Four props hold a sheet metal rain roof over the electronics of a field robot.

- Datum: the top of an aluminium tray, on the prop's axis. An M6 stud rises 14 mm from it. The stud also runs down through the tray and the floor beneath, and the prop must hold its upper end tight.
- The roof's underside is 230 mm up and takes an M6 screw from above.
- The props stand at the corners of a 400 × 240 mm rectangle.
- The side of an electronics case is only 7 mm from the axis, up to 70 mm high.
- Someone who leans on the roof may push it sideways with 100 N, shared by all four.
- Damp air and splashes.
- 160 a year.

The near case decides the thickness: a 12 mm round bar leaves 1 mm beside it. That is strong enough. A quarter of 100 N at 230 mm bends the foot with 5.8 N m, which gives about 36 MPa round the threaded hole.

The prop is sawn to 230 mm from 6061-T6 bar. Aluminium matches the tray, is easy to tap and, once anodised, stands the damp. No turning is needed, since the bar keeps its outside, save for two milled flats.

Both ends have the same M6 thread, 16 mm deep in an 18 mm hole. At the foot it takes the 14 mm of stud with room to spare, so the prop seats on the tray and serves as the stud's upper nut. A plain round bar couldn't be tightened like one: it gives a spanner no hold, and fingers alone don't clamp an M6 thread firmly. So the prop has two flats, milled 10 mm across from 110 to 120 mm up, which is above the near case and the same from either end. The leaning load bends it there with only 3 N m, or about 20 MPa, so the foot remains the most stressed place. The top takes the roof's screw. With two like ends it can't be fitted the wrong way up.

CAD program (FreeCAD, mm):

```python
"""Hood post."""

import FreeCAD as App
import Part
from FreeCAD import Vector

HOOD_POST = (12, 230)
SPANNER_FLATS = (10, 10)  # size across them, and their length along the post


d, high = HOOD_POST
part = Part.makeCylinder(d / 2, high)

across, along = SPANNER_FLATS
for s in (1, -1):  # flats at mid-height, to tighten the post on its stud
    corner = Vector(s * (across + d) / 2 - d / 2, -d / 2, (high - along) / 2)
    part = part.cut(Part.makeBox(d, d, along, corner))

for z in (0, high - 18):
    part = part.cut(Part.makeCylinder(6 / 2, 18, Vector(0, 0, z)))

result = part
Part.show(result)
```
